Subject: fixed part of a small outrunner motor, 80,000 a year. Heights are from its seat on the aircraft's arm.

- Four M3 screws come up from below, 3.5 mm past the seat. Two lie on a 16 mm circle at 45° and 225°, two on a 19 mm circle at 135° and 315°.
- Two ball bearings, 8 mm outside and 4 mm wide, sit at 2.5 to 6.5 mm and 18.5 to 22.5 mm. Their outer rings must not creep when warm.
- The stator has a 10.04 mm bore, is glued on and sits from 8 to 20 mm.
- The shaft ends at 0.2 mm. A 6 mm clip is pushed on from the side at 1.3 to 1.9 mm.
- The turning bell, 28 mm across, reaches down to 5.5 mm.
- Three 1.8 mm leads leave side by side, 2 mm apart, at 180°.

Loads are 8.5 N of upward thrust through the lower bearing and 0.15 N·m of torque from the stator. The motor cools by air drawn through it. Under the flange the arm is closed, but for an 8 mm hole on the motor's axis and two openings at 90° and 270° that begin 10 mm from the axis.

Both bearing seats must be true to each other and stay tight in the heat, so the base is turned from 6061-T6 bar. The mill then adds threads, vents and notch.

A 10 mm tube carries the stator, and an 11.5 mm collar stops it at 8 mm. The bearing seats are 7.986 mm, a light press for an 8 mm ring. The bore between them narrows to 6.5 mm, which leaves a shoulder above the lower bearing. Thrust pulls that bearing up against the shoulder, so it doesn't rely on the press fit.

The flange is 27 mm across and 4.5 mm thick: enough for the M3 threads, and 1 mm below the bell. Air comes in mainly through that 1 mm gap, about 80 mm² all round. The three 4 mm holes add only some 8 mm²: the arm shuts the one at 0°, which can be left out, and covers about two thirds of each of the others.

Under the lower bearing, a recess 10 mm wide and 2.2 mm deep gives the clip room. One notch, 6.4 mm wide, lets the clip in from the side and the three leads out.

The model, in FreeCAD:

```python
"""Motor base."""

import math
import FreeCAD as App
import Part
from FreeCAD import Vector

MOTOR_HOLES = [(d / 2 * math.cos(math.radians(a)), d / 2 * math.sin(math.radians(a))) for d, a in ((16, 45), (19, 135), (16, 225), (19, 315))]  # the 16 and 19 cross pattern
BASE_D, BASE_T, BASE_CHAMFER = 27, 4.5, 1.5
BASE_VENT_D, BASE_VENT_R, BASE_VENTS = 4, 9.5, (0, 90, 270)
NOTCH_W, NOTCH_R = 6.4, 10  # way out for the leads and way in for the clip
TUBE_D, TUBE_TOP, TUBE_BORE, COLLAR_D = 10, 22.5, 6.5, 11.5
CLIP_ROOM_D, CLIP_ROOM_H = 10, 2.2
BEARING_D = 8
BEARING_W = 4
BEARING_Z = 2.5
BEARING_PRESS = 0.014
STATOR_Z = 8


def turned(points, angle):
    """Plan points turned about the motor's axis."""
    c, s = math.cos(math.radians(angle)), math.sin(math.radians(angle))
    return [(x * c - y * s, x * s + y * c) for x, y in points]


def make_motor_base():
    seat = (BEARING_D - BEARING_PRESS) / 2
    profile = [(CLIP_ROOM_D / 2, 0), (BASE_D / 2 - BASE_CHAMFER, 0), (BASE_D / 2, BASE_CHAMFER), (BASE_D / 2, BASE_T), (COLLAR_D / 2, BASE_T),
               (COLLAR_D / 2, STATOR_Z), (TUBE_D / 2, STATOR_Z), (TUBE_D / 2, TUBE_TOP - 0.3), (TUBE_D / 2 - 0.3, TUBE_TOP), (seat + 0.3, TUBE_TOP),
               (seat, TUBE_TOP - 0.3), (seat, TUBE_TOP - BEARING_W), (TUBE_BORE / 2, TUBE_TOP - BEARING_W), (TUBE_BORE / 2, BEARING_Z + BEARING_W),
               (seat, BEARING_Z + BEARING_W), (seat, CLIP_ROOM_H + 0.3), (seat + 0.3, CLIP_ROOM_H), (CLIP_ROOM_D / 2, CLIP_ROOM_H)]
    wire = Part.makePolygon([Vector(r, 0, z) for r, z in profile + profile[:1]])
    base = Part.Face(wire).revolve(Vector(0, 0, 0), Vector(0, 0, 1), 360)

    # tapped M3 on 16 and 19
    holes = [Part.makeCylinder(1.5, BASE_T, Vector(x, y, 0)) for x, y in MOTOR_HOLES]
    for a in BASE_VENTS:
        x, y = turned([(BASE_VENT_R, 0)], a)[0]
        holes.append(Part.makeCylinder(BASE_VENT_D / 2, BASE_T, Vector(x, y, 0)))
    base = base.cut(holes)

    # round-ended notch through the rim, then the channel from it to the clip room
    notch = Part.makeBox(10, NOTCH_W, BASE_T, Vector(-NOTCH_R - 10, -NOTCH_W / 2, 0))
    notch = notch.fuse(Part.makeCylinder(NOTCH_W / 2, BASE_T, Vector(-NOTCH_R, 0, 0))).removeSplitter()
    channel = Part.makeBox(NOTCH_R, NOTCH_W, CLIP_ROOM_H, Vector(-NOTCH_R, -NOTCH_W / 2, 0))
    return base.cut(notch).cut(channel).removeSplitter()


result = make_motor_base()
Part.show(result)
```
